- Guide block in an air actuator. It stands in a Ø52 bore, under the hub of a yoke that turns by 90 degrees, and round the yoke's shaft.
- Heights below the bore's axis: underside of the yoke's forks, which sweep over the block, at 5, hub face (Ø27) at 7, bore floor at 26.
- Shaft: Ø17.5 down to 18.5, then widening to Ø24.95.
- Two piston arms slide along its sides, in opposite directions. Their flat tracks are 19.8 apart and touch it from about 8 to 16 below the axis. They enter from the ends. At the inner end of its stroke an arm covers its whole side; at the outer end its tip still reaches 1 to 6 mm past the shaft's axis, as the stops are set.
- Room along the bore: 19 mm either side of the shaft's axis.
- Each arm presses inward with up to 1.5 kN, at either end of its stroke. The hub pushes down with 250 N.
- It should centre the hub before the shaft is fitted.
- Greased for life, -20 to 80 °C.
- 10,000 a year.

The arms' tracks are flat, so the sides are flat too: a round sleeve would carry 1.5 kN on a line. The block is 34 long and 19.6 wide. With an arm along the whole side, 29 x 8 mm of face between the end ramps carries the load at about 6.5 MPa. At the outer end of its stroke an arm covers only 15 to 20.5 mm of that length, and the pressure rises to 9 to 12.5 MPa. Greased acetal can bear that too: it yields at over twice as much, even at 80 °C. The ramps drop 0.7 mm over 2.5 mm and lead the arms on.

The shaft leaves only about 0.9 mm of wall at the middle of each loaded face. It stands 0.1 to 0.2 mm behind that wall and backs it up.

Below, the block arches over the wide journal and stands on feet rounded to the bore's 26 mm radius. These keep it upright before the shaft is in, and pass the hub's push to the floor. Two lips on top, 1.2 high, centre the hub with 0.3 mm of play.

Moulding forms lips, arch and feet in one shot. The ends are cored to walls of about 2 to 2.5 mm, to limit sinking.

CAD program (build123d, mm):

```python
"""Lower sleeve. It arches over the bottom journal, and carries the air's thrust on the shaft from the yoke to the bore's floor.

z = 0 lies on the hub's face, 7 below the bore's axis, with z up and x along the bore.
"""

from math import radians, tan
from build123d import *

MOUTH = 0.3  # chamfer of small edges
LEAD_IN = 0.5
BORE = 52
AXIS_Z = 40.5
BOTTOM_BEARING = (25, 3.9, 9.5)
TOP_BEARING = (15, 71.5, 77.3)
RUNNING_PLAY = 0.05  # off the shaft
WAIST_D, WAIST_Z = 17.5, 22
JOURNAL_D, STEM_D = (d - RUNNING_PLAY for d in (BOTTOM_BEARING[0], TOP_BEARING[0]))
YOKE_HUB_R = 13.5
YOKE_HUB_L = 14
YOKE_Z = AXIS_Z - YOKE_HUB_L / 2
SLEEVE_L, SLEEVE_W, SLEEVE_WALL, SLEEVE_DRAFT = 34, 19.6, 2.5, 1
SLEEVE_RAMP_L, SLEEVE_RAMP = 2.5, 0.7
SLEEVE_LIP = 1.2
SLEEVE_LIP_PLAY = 0.3
SLEEVE_PLAY = 0.1
DOWN = (Align.CENTER, Align.CENTER, Align.MAX)


def slope(length, angle):
    return length * tan(radians(angle))


def half_section(*corners):
    """A face to revolve about Z, from corners (r, z) or (r, z, fillet)."""
    with BuildSketch(Plane.XZ) as section:
        with BuildLine():
            Polyline(*[c[:2] for c in corners], close=True)
        make_face()
        for r, z, radius in (c for c in corners if len(c) == 3):
            fillet(section.vertices().sort_by_distance((r, z))[0], radius)
    return section.sketch


def sleeve_plan():
    """Two sliding faces, with a ramp at each end that leads the arm on."""
    x, y = SLEEVE_L / 2, SLEEVE_W / 2
    side = [(x, y - SLEEVE_RAMP), (x - SLEEVE_RAMP_L, y), (SLEEVE_RAMP_L - x, y), (-x, y - SLEEVE_RAMP)]
    with BuildSketch() as plan:
        Polygon(*side, *[(-u, -v) for u, v in side], align=None)
    return plan.sketch


d = WAIST_D
height = (BORE - YOKE_HUB_L) / 2
arch_z = WAIST_Z + LEAD_IN - YOKE_Z

bore, end, taper = d / 2 + SLEEVE_PLAY, SLEEVE_L / 2, slope(height, SLEEVE_DRAFT)
with BuildPart() as block:
    with BuildSketch(Plane.XY.offset(SLEEVE_LIP)):
        add(sleeve_plan())
    extrude(amount=-height - SLEEVE_LIP)
    with BuildSketch(Plane.XZ):
        Polygon((end, SLEEVE_LIP), (-end, SLEEVE_LIP), (-end, 0), (taper - end, -height), (end - taper, -height), (end, 0), align=None)
    extrude(amount=SLEEVE_W, both=True, mode=Mode.INTERSECT)
    with Locations(Location((0, 0, BORE / 2 - height), (0, 90, 0))):
        Cylinder(BORE / 2, 2 * SLEEVE_L, rotation=(0, 0, 180), mode=Mode.INTERSECT)
    # The hub's recess, and the shaft's hole with its lead-in
    lip, mouth = YOKE_HUB_R + SLEEVE_LIP_PLAY, arch_z or -height
    revolve(half_section((0, SLEEVE_LIP), (lip + MOUTH, SLEEVE_LIP), (lip, 0), (bore, 0), (bore + slope(-mouth, SLEEVE_DRAFT / 2), mouth + 1.5),
                         (bore + LEAD_IN, mouth), (bore + LEAD_IN, -BORE), (0, -BORE)), Axis.Z, mode=Mode.SUBTRACT)
    # Cored at both ends
    with BuildSketch(Plane.XY.offset(-SLEEVE_WALL)) as pockets:
        Rectangle(SLEEVE_L - 2 * SLEEVE_WALL - 2 * taper, SLEEVE_W - 2 * SLEEVE_WALL)
        Circle(bore + SLEEVE_WALL - LEAD_IN, mode=Mode.SUBTRACT)
        fillet(pockets.vertices(), 0.8)
    extrude(amount=height, dir=(0, 0, -1), taper=-SLEEVE_DRAFT, mode=Mode.SUBTRACT)
    if arch_z:
        arch = JOURNAL_D / 2 + LEAD_IN
        with Locations((0, 0, arch_z)):
            Cone(arch + taper, arch, height, align=DOWN, mode=Mode.SUBTRACT)

result = block.part
```
